In a friction drive, two side plates with inner faces 84 mm apart carry the wheel. This bar joins them at one end and takes the spring that presses the wheel to its rail. From the bar's centre, each side plate offers two 6.6 mm holes, 8 mm above and below. A 20 mm spring pushes up on the underside with 530 N, and a fixed vertical M8 screw runs through its middle and on through the bar. As the tyre wears, the frame tilts by about 2 degrees round a pivot 156 mm away. On top, a cable bracket needs two M5 threads, 18 mm either side of centre. The bar sets the plates' spacing. It works in a dry hall, and we need 80 a year.

Since the bar sets the spacing of the side plates, its length is the one size that matters. I saw it from 20 x 30 mm bar in 6061-T6 and face both ends to 84 mm. The other faces stay as bought.

Each end has two M6 threads, 16 mm apart, so the bar cannot turn between the plates. The spring screw passes through a 12 mm hole. That leaves 2 mm round the M8 screw, which lets the bar tilt by 2 degrees without touching it, and still gives the 20 mm spring a seat.

The 30 mm side stands upright against the spring. At the hole 8 mm of width remains, with a section modulus of 1,200 mm³. The spring's 530 N over 84 mm gives 11 N m, or 9 MPa. The two M5 threads for the bracket lie clear of the end threads.

The model, in build123d:

```python
"""Pressure bar."""

import functools
from build123d import *

PITCH = {4: 0.7, 5: 0.8, 6: 1, 8: 1.25, 10: 1.5, 12: 1.75}
TAP_RUN_OUT = 3  # pitches drilled past a blind thread
FRAME_GAP = 84
BAR_W, BAR_H, BAR_SCREW = 20, 30, 8
SPRING_HOLE = 12
TOW_SCREW = 18
Y = Vector(0, 1, 0)
BOTH = (-1, 1)
CUT = Mode.SUBTRACT


def facing(at, z, x=None):
    """A place whose z axis points along z."""
    return Location(Plane(origin=at, z_dir=z, x_dir=x))


def corners(x, y):
    return [(s * x, t * y) for s in BOTH for t in BOTH]


@functools.cache
def blind_thread(d, depth):
    """The room of a blind tapped hole, down from z = 0."""
    core, floor = (d - PITCH[d]) / 2, depth + TAP_RUN_OUT * PITCH[d]
    return turned([(0, 0), (d / 2, 0), (d / 2, -depth), (core, -depth), (core, -floor), (0, -floor - 0.6 * core)])


def turned(profile):
    with BuildPart() as piece:
        with BuildSketch(Plane.XZ):
            Polygon(*profile, align=None)
        revolve(axis=Axis.Z)
    return piece.part


def frame_bar(hole):
    with BuildPart() as bar:
        Box(BAR_W, FRAME_GAP, BAR_H)
        Hole(hole / 2)
        with Locations(*(facing((0, s * FRAME_GAP / 2, z), s * Y) for s, z in corners(1, BAR_SCREW))):
            add(blind_thread(6, 12), mode=CUT)
    return bar.part


with BuildPart() as bar:
    add(frame_bar(SPRING_HOLE))
    with Locations(*((0, s * TOW_SCREW, BAR_H / 2) for s in BOTH)):
        add(blind_thread(5, 10), mode=CUT)

result = bar.part
```
